Slotted optical sensors beside a slide tell the drive where the carriage is. Something on the carriage has to interrupt their beams. Heights are from the rail's underside, widths from its centreline.

- Mounting: a flat at 54 mm, in a notch 17 mm long and open below, from 31 to 41 mm high. It has two M3 threads, 8 mm apart along the travel, at 36 mm.
- Sensor slots: from 52.7 to 57.7 mm out, open at the top, from 29.5 down to 20.5 mm.
- After an end limit trips, the carriage can run on by up to 13.9 mm. The beam must stay broken all that way; it trips when the leading edge reaches it.
- It passes at 0.5 m/s and must touch nothing.
- Dry, indoors. 500 a year.

A flat blade does it, because the mounting face already lies in line with the sensor slots. I cut it by laser from 1.21 mm stainless 304 and tumble it. It needs no bend and no coating.

The blade lies from 54 to 55.2 mm out, which leaves 1.3 and 2.5 mm to the slot's walls.

It is 16 mm long along the travel. That fits the 17 mm notch, and covers the 13.9 mm of overrun with 2.1 mm to spare, so an end limit cannot release while the carriage is still beyond it.

Its lower edge is at 22.5 mm. The blade therefore dips 7 mm into the sensor and stays 2 mm off the slot's bottom. Its top is at 40.5, just inside the notch.

Two 3.4 mm holes at 8 mm pitch take the M3 screws. The corners have 2 mm radii, so they do not catch a hand.

CAD program (CadQuery, mm):

```python
"""Sensor flag. Y points up, and Y = 0 is the screws' height, 36 above the rail's underside. Z = 0 is the face on the carriage, 54 from the rail's centreline."""

import cadquery as cq

METRIC = {2.5: (0.45, 2.9, 4.5, 2), 3: (0.5, 3.4, 5.5, 2.5), 4: (0.7, 4.5, 7, 3), 5: (0.8, 5.5, 8.5, 4), 6: (1, 6.6, 10, 5)}
SADDLE_BOTTOM = 31
NOTCH_H = 10
FLAG_L = 16
FLAG_T = 1.21
FLAG_BOTTOM = 22.5
FLAG_SCREWS = 8
FLAG_SCREW_Z = 36

top = SADDLE_BOTTOM + NOTCH_H - 0.5

flag = (
    cq.Workplane("XY")
    .center(0, (top + FLAG_BOTTOM) / 2 - FLAG_SCREW_Z)
    .rect(FLAG_L, top - FLAG_BOTTOM)
    .extrude(FLAG_T)
    .edges("|Z")
    .fillet(2)
)
screw_holes = (
    cq.Workplane("XY")
    .pushPoints([(-FLAG_SCREWS / 2, 0), (FLAG_SCREWS / 2, 0)])
    .circle(METRIC[3][1] / 2)
    .extrude(FLAG_T)
)

result = flag.cut(screw_holes)
```
